The fixed friction plate of a servo motor's holding brake. Datum: the shaft axis, with angles from the horizontal.

- A lined disc, 84 to 120 mm in diameter, is pressed on it by 1,400 N of springs. This face holds 25 N m.
- Three spacers, 10 mm across, carry it on a 67 mm radius at 60, 180 and 300°, each with an M6 screw.
- A 48 mm hub turns through its middle.
- Three M6 cap screws that hold the whole brake lie in front of it, on the same radius at 0, 120 and 240°. A key must reach them from behind.
- A sheet guard, 24 mm wide, passes over the top with its underside 69 mm above the axis. It is held by two M3 screws, 8 mm either side and 63.5 mm up.
- The housing's bore is 157 mm.
- 3,000 a year.

This is a flat ring that must stay flat and give the lining a clean face. Mild steel S235 does that cheaply: laser-cut, ground on both faces and blackened against rust.

It is 148 mm outside and 70 mm inside, so it backs the whole lining and clears the hub by 11 mm.

Three 12 mm notches open from the rim for the key. They come midway between the spacers, where bending is greatest, and leave 26 mm of width. Taking each span as a beam of 116 mm with a third of the load, the moment is 467 x 116/8 = 6.8 N m. At 5.6 mm thickness that is about 50 MPa, well below yield.

At the top a flat cut, 26 mm wide and 68 mm above the axis, lets the guard pass with 1 mm below it and at each side. The two M3 threads lie outside the lining's track.

The part in build123d (millimetres):

```python
"""Brake plate."""

from math import cos, radians, sin
from build123d import *

CLEAR = {2: 2.2, 2.5: 2.9, 3: 3.4, 4: 4.5, 5: 5.5, 6: 6.6, 8: 9}
BRAKE_D = 148
PLATE_T = 5.6
PLATE_BORE = 70
BRAKE_SCREW_R = 67
HEAD_NOTCH_W = 12
GUARD_W = 24
GUARD_T = 1
GUARD_ROOF = 69
GUARD_SCREW_Y, GUARD_SCREW_X = 63.5, 8


def polar(r, degrees):
    return r * cos(radians(degrees)), r * sin(radians(degrees))


def circle_of(r, count, start=0):
    return [polar(r, start + k * 360 / count) for k in range(count)]


BRAKE_SLEEVES = circle_of(BRAKE_SCREW_R, 3, 60)
GUARD_SCREWS = [(way * GUARD_SCREW_X, GUARD_SCREW_Y) for way in (1, -1)]


def notched_plate(bore, notches, holes):
    with BuildSketch() as plan:
        Circle(BRAKE_D / 2)
        Circle(bore / 2, mode=Mode.SUBTRACT)
        for start, width in notches:
            with PolarLocations(BRAKE_SCREW_R + 10, 3, start):
                SlotCenterToCenter(20, width, mode=Mode.SUBTRACT)
        with Locations((0, GUARD_ROOF - GUARD_T + 10)):   # for the lead guard
            RectangleRounded(GUARD_W + 2, 20, 1, mode=Mode.SUBTRACT)
        for place in holes:
            with Locations(place):
                Circle(CLEAR[6] / 2, mode=Mode.SUBTRACT)
    return plan.sketch


def brake_plate_plan():
    return notched_plate(PLATE_BORE, [(0, HEAD_NOTCH_W)], BRAKE_SLEEVES)


with BuildPart() as plate:
    extrude(brake_plate_plan(), -PLATE_T)
    with Locations(*GUARD_SCREWS):
        Hole(1.5)

result = plate.part
```
